Two cranks in an air gripper turn the piston's stroke into finger travel; one design must serve both sides. Datum: the crank's 6 mm shaft; x toward the piston axis, z toward the fingers.

- Input: a 5 mm roller that doesn't turn, at x = 25, moving from z = -12.5 to +5.3, and slightly further when the piston squeezes its end bumper. Both cranks share it inside a fork 8.5 mm wide.
- Output: a finger pocket 8 mm long and 11.6 mm wide, open from z = 20.2 to 28.2. Its centre moves from x = +7.5 to -8.
- Room: a slot 14 mm wide with its floor at z = -15, or -19.5 within 16 mm of the piston axis. A plate lies at z = 13, with a window 25 x 10 mm centred over the shaft.

The roller pushes each crank with up to 492 N, and the finger answers with up to 617 N. Grease only, 60 cycles a minute. 20,000 a year.

The roller's path sets a swing of 38.5 degrees, and 15.5 mm of finger travel then asks for a tip arm of 23.5 mm. The tip is a 7.9 mm round, so it can rock in the 8 mm pocket.

The slotted arm is halved to 3.8 mm, which lets two identical levers overlap on the roller. It ends in a half round of R6.5, which stays 1.4 mm below the plate at full swing; a square end would leave 0.2 mm, which the squeezed bumper could use up. At the prong's weakest section, 6 x 492 x 4.45 / (3.8 x 4.15²) = 200 MPa. The roller's line contact reaches about 1.4 GPa, so the steel is 420 hardened to 52 HRC.

The outline and the step suit investment casting. The notch and tip are then milled from the bore in one set-up, because their angle decides whether both fingers move alike. Bosses 13.5 mm wide centre the lever in its slot and spread the load along the ground bore.

The model, in OpenSCAD:

```openscad
// Lever, laid flat: its shaft runs along z, the piston lies toward -x and the fingers toward +y.

$fn = 96;
eps = 0.01;

FINGER_STROKE = 15;
MOUTH = 0.4;  // chamfer at both ends of the bore
QUENCH_R = 0.5;  // inside corners of hardened pieces
SLOT_W = 14;
ROLLER_D = 5;
ROLLER_Z = 57.5;  // of the closed gripper, measured from the same level as SHAFT_Z
SHAFT_X = 25;
SHAFT_Z = 70;
SHAFT_BORE = 6;
LEVER_T = 8;
LAP_T = 3.8;
HUB_R = 6.5;
BOSS_D = 10;
BOSS_W = SLOT_W - 0.5;
TIP_ARM = 23.5;
TIP_D = 7.9;
NECK_W = 3.8;
NECK_R = 2;
LAP_FROM = 16;
NOTCH_W = ROLLER_D + 0.1;
NOTCH_FROM = 24.5;
NOTCH_LEAD = 0.6;
CROOK_R = 3;
PRONG_L = NOTCH_FROM + HUB_R;  // the slotted arm ends in a half round, which clears the plate when the bumper is squeezed
HALF_SWING = asin(FINGER_STROKE / 2 / TIP_ARM);  // of the rated stroke
DROOP = atan((SHAFT_Z - ROLLER_Z) / SHAFT_X);  // of the slotted arm when closed
TIP_ANGLE = 90 + HALF_SWING - DROOP;  // in the lever, whose slotted arm lies along -x

// Rounds the outer corners of a profile.
module round_outer(r) {
    offset(r = r) offset(delta = -r) children();
}

// Fills the inner corners of a profile with a radius.
module round_inner(r) {
    offset(r = -r) offset(delta = r) children();
}

// A hole along z, centred on the origin and chamfered at both ends.
module through_hole(d, length, mouth = MOUTH) {
    r = d / 2;
    h = length / 2;
    rotate_extrude()
        polygon([
            [0, -h - eps], [r + mouth + eps, -h - eps], [r, mouth - h],
            [r, h - mouth], [r + mouth + eps, h + eps], [0, h + eps]
        ]);
}

// The hub and the tapered arm that leads to the round tip.
module neck() {
    rotate(TIP_ANGLE)
        hull() {  // the flanks are tangent to the hub
            circle(HUB_R);
            translate([TIP_ARM - eps, -NECK_W / 2]) square([eps, NECK_W]);
        }
}

// The bell crank about its shaft: the slotted arm along -x, the round tip at TIP_ANGLE.
module lever_outline() {
    round_outer(NOTCH_LEAD)
        difference() {
            union() {
                round_inner(CROOK_R) {
                    hull() {
                        circle(HUB_R);
                        translate([-NOTCH_FROM, 0]) circle(HUB_R);
                    }
                    neck();
                }
                round_inner(NECK_R) {
                    neck();
                    rotate(TIP_ANGLE) translate([TIP_ARM, 0]) circle(d = TIP_D);
                }
            }
            hull()
                for (x = [NOTCH_FROM, 2 * PRONG_L - NOTCH_FROM])
                    translate([-x, 0]) circle(d = NOTCH_W);
        }
}

// The boss on both faces of the lever, with a fillet at each root.
module boss() {
    r = BOSS_D / 2;
    h = BOSS_W / 2;
    root = 2 * QUENCH_R;
    steps = 24;
    arc = [for (i = [0 : steps])
        let (a = 270 - 90 * i / steps)
        [r + root + root * cos(a), LEVER_T / 2 + root + root * sin(a)]];
    rotate_extrude()
        polygon(concat(
            [[0, -h], [r, -h]],
            [for (i = [steps : -1 : 0]) [arc[i][0], -arc[i][1]]],
            arc,
            [[r, h], [0, h]]
        ));
}

difference() {
    union() {
        linear_extrude(LEVER_T, center = true) lever_outline();
        boss();
    }
    // halved, where the two levers overlap
    rotate([90, 0, 0])
        linear_extrude(2 * HUB_R + 2, center = true)
            round_outer(2 * QUENCH_R)
                translate([-LAP_FROM - PRONG_L, -LEVER_T / 2 - LAP_T])
                    square([PRONG_L, LEVER_T]);
    through_hole(SHAFT_BORE, BOSS_W);
}
```
